- Job: the middle reduction in the track drive of a small tracked robot. It takes 3.5:1 from the gear before it and gives 3.5:1 to the gear after it.
- It turns free on a fixed 2 mm steel pin between two housing walls. Datum: the inner wall, at 0; the outer wall is at 12.5 mm.
- Driver: 12 teeth, module 0.5, 20°, profile shift +0.3, from 3.0 to 7.5 mm, 13.5 mm to one side. Its crown wheel's teeth reach up to 4.1 mm.
- Driven gear: 42 teeth, shift -0.3, from 7.9 to 11.9 mm, 13.5 mm to the other side, on a 4 mm shaft that runs the full width.
- Load: 24 N at the driven gear's teeth in a stall, 6 N in normal running, at about 800 rpm.
- Dry, indoors, some dust, no regular greasing.
- 4,000 a year.

Two meshes at 3.5:1 call for a 42-tooth wheel and a 12-tooth pinion, made as one piece so that no joint carries the torque. Acetal runs on a steel pin without grease, and 4,000 a year suits injection moulding.

The wheel is 2.5 mm wide, from 4.6 to 7.1 mm. That leaves 0.5 mm to the crown teeth and 0.8 mm to the driven gear. Its tip radius of 10.85 mm passes the 4 mm shaft by 0.65 mm.

The pinion has a shift of +0.3, which thickens its roots. In a stall they see about 24 N / (4 x 0.5 mm x 0.3) = 40 MPa, high for acetal but brief.

A sleeve 11.8 mm long, bored 2.2 mm, keeps the gear square on its pin. It starts 0.2 mm from the inner wall and ends 0.5 mm short of the outer one, which leaves room for the gate's vestige on the pinion's end. The mould parts at the wheel's end face, so every tooth lies whole in one half.

CAD program (build123d, mm):

```python
"""Second gear. The inner wall, the brief's datum, lies at z = 6 here, and the outer wall at z = 18.5."""

import math
from build123d import *

def polar(length, degrees):
    return Vector(length, 0).rotate(Axis.Z, degrees)


UP = (Align.CENTER, Align.CENTER, Align.MIN)
RUN = 0.2
MODULE = 0.5
MOTOR_TEETH = 10
PINION_TEETH = 12
GEAR_TEETH = 42
SHIFT, BACKLASH = 0.3, 0.12
BAY_IN = 6
BAY_OUT = 18.5
HUB_IN, HUB_OUT = BAY_IN + RUN, BAY_OUT - RUN
SECOND_END = BAY_OUT - 0.5  # the second gear leaves room for the vestige of its gate
SECOND_Y = 10.6
GEAR_WIDE = 2.5
PIN_D = 2
SIDE_VIEW = Plane.XZ  # sketches in x and z


def gear_outline(module, teeth, shift, backlash, phase=0, addendum=1):
    """Involute teeth of 20 degrees, each flank an arc; one tooth points at phase."""
    pressure = math.radians(20)
    pitch_r = module * teeth / 2
    base_r, tip_r, root_r = pitch_r * math.cos(pressure), pitch_r + module * (addendum + shift), pitch_r - module * (1.25 - shift)
    thickness = module * (math.pi / 2 + 2 * shift * math.tan(pressure)) - backlash / 2

    def half(r):
        roll = math.acos(min(base_r / r, 1))
        return math.degrees(thickness / 2 / pitch_r + math.tan(pressure) - pressure - math.tan(roll) + roll)

    radii = (max(base_r, root_r), (max(base_r, root_r) + tip_r) / 2, tip_r)
    with BuildSketch() as outline:
        with BuildLine():
            for k in range(teeth):
                middle = phase + k * 360 / teeth
                for way in (-1, 1):
                    ThreePointArc(*[polar(r, middle + way * half(r)) for r in radii])
                    if root_r < base_r:
                        Line(polar(root_r, middle + way * half(root_r)), polar(base_r, middle + way * half(base_r)))
                Line(polar(tip_r, middle - half(tip_r)), polar(tip_r, middle + half(tip_r)))
                Line(polar(root_r, middle + half(root_r)), polar(root_r, middle + 360 / teeth - half(root_r)))
        make_face()
    return outline.sketch


def turned(*profile):
    """A solid of revolution about z from (radius, z) corners."""
    with BuildPart() as part:
        with BuildSketch(SIDE_VIEW):
            Polygon(*profile, align=None)
        revolve(axis=Axis.Z)
    return part.part


def spur(teeth, z0, z1):
    """A wheel or a pinion of the track drive between two heights; a pinion has a tooth on +x, a wheel a gap."""
    wheel = teeth == GEAR_TEETH
    shift, addendum = {MOTOR_TEETH: (0.2, 0.9), PINION_TEETH: (SHIFT, 1), GEAR_TEETH: (-SHIFT, 1)}[teeth]
    with BuildPart() as gear:
        with BuildSketch(Plane.XY.offset(z0)):
            add(gear_outline(MODULE, teeth, shift, BACKLASH, 180 / teeth * wheel, addendum))
        extrude(amount=z1 - z0)
    return gear.part


def gear_hub(end=HUB_OUT):
    """The sleeve on which a free gear turns, from wall to wall of its bay."""
    return turned((PIN_D / 2 + 0.1, HUB_IN), (2.1, HUB_IN), (2.2, SECOND_Y + 1), (2.1, end), (PIN_D / 2 + 0.1, end))


with BuildPart() as gear:
    add(spur(GEAR_TEETH, SECOND_Y, SECOND_Y + GEAR_WIDE))
    add(spur(PINION_TEETH, SECOND_Y + GEAR_WIDE, SECOND_END))
    Cylinder(PIN_D / 2 + 0.5, HUB_OUT, align=UP, mode=Mode.SUBTRACT)
    add(gear_hub(SECOND_END))

result = gear.part
```
